This is the last turning piece of a welding robot's wrist. It joins the J6 reducer to the torch's shock sensor, and a fixed hose tube passes through it. 100 a year.

Datum: the reducer's output face, z forward.
- Output: 68 mm diameter, eight M3 threads on a 58 mm circle, the first at 22.5°. The fixed case, 77 mm across, lies 4 mm behind the face.
- Tool side at z = 12, to ISO 9409-1-63-4-M6: 80 mm outside, 40 mm bore, four M6 on a 63 mm circle at 45°, a 6 mm pin on the same circle at 0°. The sensor's spigot is 4 mm long.
- The fixed tube, 38 mm outside, ends at z = 7.6. It needs an oil seal, 48 x 4 mm, then a plain bush, 42 x 4 mm.
- A mastering gauge enters the rim with a 4 mm pin at 0°, z = 4.
- Peak torque 34 N m.

Nearly every surface is round and shares one axis, so the flange is turned and bored from C45 bar; the holes follow on the mill. Steel gives the short M6 threads strength.

A 3 mm deep recess of 68 mm centres it on the output. Its skirt stays 1 mm off the fixed case. From the rear the bore steps down: 48 mm for the seal, 42 mm for the bush, then 40 mm for the sensor's spigot. At 4 mm each, these would use up the 12 mm exactly and leave the spigot no room at its end: if it were a tenth too long, it would meet the bush before the sensor's face met the flange. So the 4 mm bush is cut to 3.6 mm before it is pressed in, which is as far as the tube reaches, and its seat is as deep. The 40 mm bore is then 4.4 mm deep, and leaves the spigot 0.4 mm.

Eight M3 screws, heads sunk 4 mm, hold it to the reducer. At 2.2 kN each they grip 8 x 2,200 x 0.029 x 0.15 = 77 N m, twice the peak torque. The M6 threads are blind, 7.6 mm deep, because only 12 mm of metal lies under them.

The model, in build123d:

```python
"""Tool flange."""

import math
from collections import namedtuple
from functools import cache
from build123d import *

WRIST_L = 100
Reducer = namedtuple("Reducer", "od ft pcd n m body depth outz outd opcd on om bore")
J6_UNIT = Reducer(93, 7, 85, 8, 3, 77, 28.5, 20, 68, 58, 8, 3, 41)
SPIGOT = 3
LEAD_IN = 0.5
SLEEVE_D = 38
J6_BUSH = (SLEEVE_D, 42, 3.6)  # cut from 4, so that the sensor's spigot has 0.4 of room at its end
J6_SEAT = 68
LINER_SEAL = (SLEEVE_D, 48, 4)
TOOL_D, TOOL_PCD, TOOL_BORE = 80, 63, 40  # ISO 9409-1-63-4-M6
ZERO_PIN = 4
PITCH = {3: 0.5, 4: 0.7, 5: 0.8, 6: 1, 8: 1.25, 10: 1.5, 12: 1.75, 16: 2}  # ISO metric coarse
CLEAR = {3: 3.4, 4: 4.5, 5: 5.5, 6: 6.6, 8: 9, 10: 11, 12: 13.5, 16: 17.5}  # ISO 273, medium
UP = (0, 0, 1)
FRONT = (1, 0, 0)
CUT, ADD = Mode.SUBTRACT, Mode.ADD


def on(way, x=0, y=0, z=0):
    """A place whose z points out of a face, the way a tool or a screw comes from."""
    return Plane((x, y, z), x_dir=(0, 1, 0) if way[0] else (1, 0, 0), z_dir=way).location


def ring(place, pcd, count, start=0):
    return [place * Rot(0, 0, start + k * 360 / count) * Pos(pcd / 2, 0, 0) for k in range(count)]


def lift(places, height):
    return [place * Pos(0, 0, height) for place in places]


def rod(d, start, end, places=Location(), mode=ADD):
    with Locations(*lift(places if isinstance(places, list) else [places], (start + end) / 2)):
        Cylinder(d / 2, abs(end - start), mode=mode)


def drill(places, d, depth):
    rod(d, -depth, 0, places, CUT)


def tap(places, m, depth):
    """A blind thread with the rest of its tap drill's hole."""
    core, end = (m - PITCH[m]) / 2, -depth - 2.5 * PITCH[m]
    spin([(0, 0), (m / 2, 0), (m / 2, -depth), (core, -depth), (core, end), (0, end - core / math.tan(math.radians(70)))], places, CUT)


def outline(points):
    """A face through corners (x, y) or (x, y, radius)."""
    corners, edges, ends = [Vector(*p[:2]) for p in points], [], []
    for k, p in enumerate(points):
        here = corners[k]
        a, b = (corners[k - 1] - here).normalized(), (corners[(k + 1) % len(points)] - here).normalized()
        r, half = p[2] if len(p) > 2 else 0, math.radians(a.get_angle(b)) / 2
        ends.append((here + a * r / math.tan(half), here + (a + b).normalized() * (r / math.sin(half) - r), here + b * r / math.tan(half)) if r else (here, None, here))
    for (start, middle, end), following in zip(ends, ends[1:] + ends[:1]):
        if middle is not None:
            edges.append(Edge.make_three_point_arc(start, middle, end))
        if (following[0] - end).length > 1e-6:
            edges.append(Edge.make_line(end, following[0]))
    return Face(Wire(edges))


def spin(profile, places=Location(), mode=ADD):
    """The profile (radius, z) or (radius, z, corner radius), revolved about each place's z."""
    with Locations(*(places if isinstance(places, list) else [places])):
        add(Solid.revolve(Plane.XZ * outline(profile), 360, Axis.Z), mode=mode)


def zero_hole(place, depth):
    """For a pin of the mastering gauge."""
    r = ZERO_PIN / 2
    spin([(0, 0), (r, 0), (r, -depth + 0.5), (0, -depth - 0.7)], place, CUT)


def output_holes(unit, place):
    return ring(place, unit.opcd, unit.on, 180 / unit.on)


TOOL_T = WRIST_L - J6_SEAT - J6_UNIT.outz
TOOL_SCREWS, TOOL_PIN = ring(Location(), TOOL_PCD, 4, 45), Pos(TOOL_PCD / 2, 0, 0)


@cache
def make_tool_flange():
    r, pilot, bush, seal = TOOL_D / 2 - 0.01, J6_UNIT.outd / 2, J6_BUSH[1] / 2, LINER_SEAL[1] / 2
    step, stop = LINER_SEAL[2], LINER_SEAL[2] + J6_BUSH[2]
    with BuildPart() as flange:
        spin([(seal + LEAD_IN, 0), (pilot, 0), (pilot, 0.5 - SPIGOT), (pilot + 0.5, -SPIGOT), (r - 0.5, -SPIGOT), (r, 0.5 - SPIGOT), (r, TOOL_T - 0.5), (r - 0.5, TOOL_T),
              (TOOL_BORE / 2 + 0.3, TOOL_T), (TOOL_BORE / 2, TOOL_T - 0.3), (TOOL_BORE / 2, stop), (bush, stop), (bush, step + LEAD_IN), (bush + LEAD_IN, step), (seal, step), (seal, LEAD_IN)])
        zero_hole(on(FRONT, r, 0, 4), 3)
        screws = output_holes(J6_UNIT, on(UP, z=TOOL_T))
        drill(screws, CLEAR[3], TOOL_T)
        drill(screws, 6, 4)
        tap(lift(TOOL_SCREWS, TOOL_T), 6, 7.6)
        drill(lift([TOOL_PIN], TOOL_T), 6, 7)
    return flange.part


result = make_tool_flange()
```
